- Axle for a chain sheave at the top of a lift mast.
- It stands out from a 20 mm thick hanger plate with a 25 mm hole.
- Bearing 6307: 35 x 80 x 21 mm, its middle 20 mm from the hanger's face, kept by a DIN 471 circlip.
- The sheave fills the space from 3 to 37 mm off that face.
- On one side of the mast a cable pulley follows, on a shoulder screw with an M16 thread. One part should serve both sides.
- Both strands of the chain pull the same way: 15.7 kN on the sheave.
- 300 a year.

The pin is a cantilever, loaded 20 mm from its plate. I turn it from S355 so that it can be welded to the hanger. A 24.9 mm spigot, 18 mm long, locates it in the hole.

The 45 mm collar does two jobs. It is 9.5 mm high, which sets the bearing's middle at 20 mm, and it gives the weld a larger circle than the spigot would. Next come the 35 mm seat and a 33 mm groove for the circlip.

The end lies at 38 mm, 1 mm beyond the sheave, so the pulley's screw clamps on the pin and not on the sheave. Its M16 thread is 26 mm deep, and the core hole reaches under the bearing seat. Even there, 15.7 kN on 10.5 mm gives only 40 MPa. Both pins get the thread, so there is one part to stock.

The part in CadQuery (millimetres):

```python
"""Sheave pin."""

import cadquery as cq

PLUG_D = 24.9
SHEAVE_BEARING = (35, 80, 21)
HANGER_T = 20
SHEAVE_SEAT = 9.5
SHEAVE_PIN_L = 38
COLLAR_D = 45
GROOVE_D = 33
GROOVE_W = 1.6
EDGE = 0.6
THREAD_D, THREAD_DEPTH, PITCH = 16, 26, 2

bore, _, wide = SHEAVE_BEARING
start = 2 - HANGER_T
groove = SHEAVE_SEAT + wide

# The half section. Edges get a lead-in, grooves stay sharp.
pin = (
    cq.Workplane("XZ")
    .polyline([
        (0, start),
        (PLUG_D / 2 - EDGE, start),
        (PLUG_D / 2, start + EDGE),
        (PLUG_D / 2, 0),
        (COLLAR_D / 2 - EDGE, 0),
        (COLLAR_D / 2, EDGE),
        (COLLAR_D / 2, SHEAVE_SEAT - EDGE),
        (COLLAR_D / 2 - EDGE, SHEAVE_SEAT),
        (bore / 2, SHEAVE_SEAT),
        (bore / 2, groove),
        (GROOVE_D / 2, groove),
        (GROOVE_D / 2, groove + GROOVE_W),
        (bore / 2, groove + GROOVE_W),
        (bore / 2, SHEAVE_PIN_L - EDGE),
        (bore / 2 - EDGE, SHEAVE_PIN_L),
        (0, SHEAVE_PIN_L),
    ])
    .close()
    .revolve(360, (0, 0), (0, 1))
)

# A blind thread, with the core hole that the tap needs beyond it.
pin = (
    pin.faces(">Z").workplane(origin=(0, 0, SHEAVE_PIN_L))
    .hole(THREAD_D, THREAD_DEPTH)
    .faces(">Z").workplane(origin=(0, 0, SHEAVE_PIN_L))
    .hole(THREAD_D - PITCH, THREAD_DEPTH + 2 * PITCH)
)

result = pin
```
